This is the shell of the power electronics' housing on an underwater vehicle that dives to 600 m, where the sea presses with 6.0 MPa. Inside is air. Datum: the tube's front face.

Two clamps bored 220.1 mm, each 25 mm wide, hold it at 98 and 277 mm. A flat cap closes each end. Its spigot is a ring 196.84 mm in diameter, bored to 180 mm and 15 mm long, with an O-ring 8 mm from the face, for a 197 mm bore. Six M5 screws on a 208.5 mm circle reach 9 mm into the tube. They also carry the earth from the cap to the tube, since the electronics run on 400 V.

Each cap carries electronics 80 mm deep and up to 175 mm across. The coiled leads between them need another 150 mm of length and the same width. The pod can hold 0.7 bar inside before its relief valve opens. Keep it light. We make 12 a year.

The contents need 310 mm, so the tube is 330 mm long, and the clamps fix 220 mm outside. It is 6061-T6 tube, faced and bored from both ends and hard-anodised against the sea. The twelve M5 holes are plugged in the anodising bath: the coat insulates, and the screws need bare threads to earth the tube.

The screws decide the wall at the ends: 11.5 mm around the seal bore leaves 3.25 mm on each side of an M5 thread. Elsewhere that would be wasted weight. Behind each seal I bore a bay to 204 mm, an 8 mm wall, and leave a ring of 13 mm wall, 34 mm wide, in the middle. The bays save about 2 kg.

At 600 m the bay's bore sees 2 x 6.0 x 110²/(110² - 102²) = 86 MPa against a yield of 240. Even an endless tube with this wall would buckle only at about 8 MPa, and the ring and caps raise that.

The sea holds the caps on. Against 0.7 bar inside, each screw holds about 360 N. A chamfered mouth leads the O-ring in.

The part in FreeCAD (millimetres):

```python
"""Main pod tube."""

import math
import FreeCAD as App
import Part
from FreeCAD import Vector

SPIGOT_L = 19
MAIN_D = 220
MAIN_BORE = 194
MAIN_SEAL_D = 197
MAIN_L = 330
MAIN_PCD = 208.5
MAIN_BAY = (204, 34)
BAY_START = 28
PITCH = {5: 0.8}
Z = Vector(0, 0, 1)


def circle_of(pcd, count, z, way=Z, first=0):
    """Places evenly spaced on a pitch circle."""
    turns = [math.radians(first + 360 * k / count) for k in range(count)]
    return [(Vector(pcd / 2 * math.cos(a), pcd / 2 * math.sin(a), z), way) for a in turns]


def corners(profile):
    """The corners (diameter, z) of a turned profile; a third figure is that corner's chamfer."""
    points = []
    for before, (d, z, *edge), after in zip(profile[-1:] + profile, profile, profile[1:] + profile[:1]):
        if not edge:
            points.append((d, z))
            continue
        for other in (before, after):
            step = Vector((other[0] - d) / 2, other[1] - z, 0).normalize() * edge[0]
            points.append((d + 2 * step.x, z + step.y))
    return points


def half_section(profile):
    """The face that is revolved about z."""
    points = [Vector(d / 2, 0, z) for d, z in corners(profile)]
    return Part.Face(Part.makePolygon(points + points[:1]))


def holes(body, places, d, depth, point=False):
    """Holes that go in at each place, against its z; blind ones end in the drill's point."""
    body = body.cut([Part.makeCylinder(d / 2, depth, at, -way) for at, way in places])
    if point:
        body = body.cut([Part.makeCone(d / 2, 0, 0.3 * d, at - way * depth, -way) for at, way in places])
    return body


def tapped(body, places, d, depth):
    """Blind threads, drilled three pitches deeper."""
    body = holes(body, places, d, depth)
    return holes(body, places, round(d - PITCH[d] + 0.01, 1), depth + 3 * PITCH[d], point=True)


def bays(bore, length, wide, ring):
    """The corners of a tube's two bays. The ring of full wall between them stiffens it against buckling."""
    end = (length - ring) / 2
    near = [(bore, BAY_START), (wide, BAY_START), (wide, end), (bore, end)]
    return near + [(d, length - z) for d, z in near[::-1]]


def both_ends(mouth, d, bore, length, bay):
    """The profile of a tube with that mouth and that bay at each end."""
    far = [(c[0], length - c[1]) for c in mouth]
    return [(d, mouth[-1][1], 0.5), (d, far[-1][1], 0.5), *far[::-1], (mouth[0][0], length - SPIGOT_L - 2), (bore, length - SPIGOT_L - 4),
            *bays(bore, length, *bay)[::-1], (bore, SPIGOT_L + 4), (mouth[0][0], SPIGOT_L + 2), *mouth]


def main_tube_profile():
    return both_ends([(MAIN_SEAL_D, 3), (MAIN_SEAL_D + 1.6, 0)], MAIN_D, MAIN_BORE, MAIN_L, MAIN_BAY)


shell = half_section(main_tube_profile()).revolve(Vector(0, 0, 0), Z, 360)
shell = tapped(shell, circle_of(MAIN_PCD, 6, 0, -Z, 30) + circle_of(MAIN_PCD, 6, MAIN_L, Z, 30), 5, 12)

result = shell
Part.show(result)
```
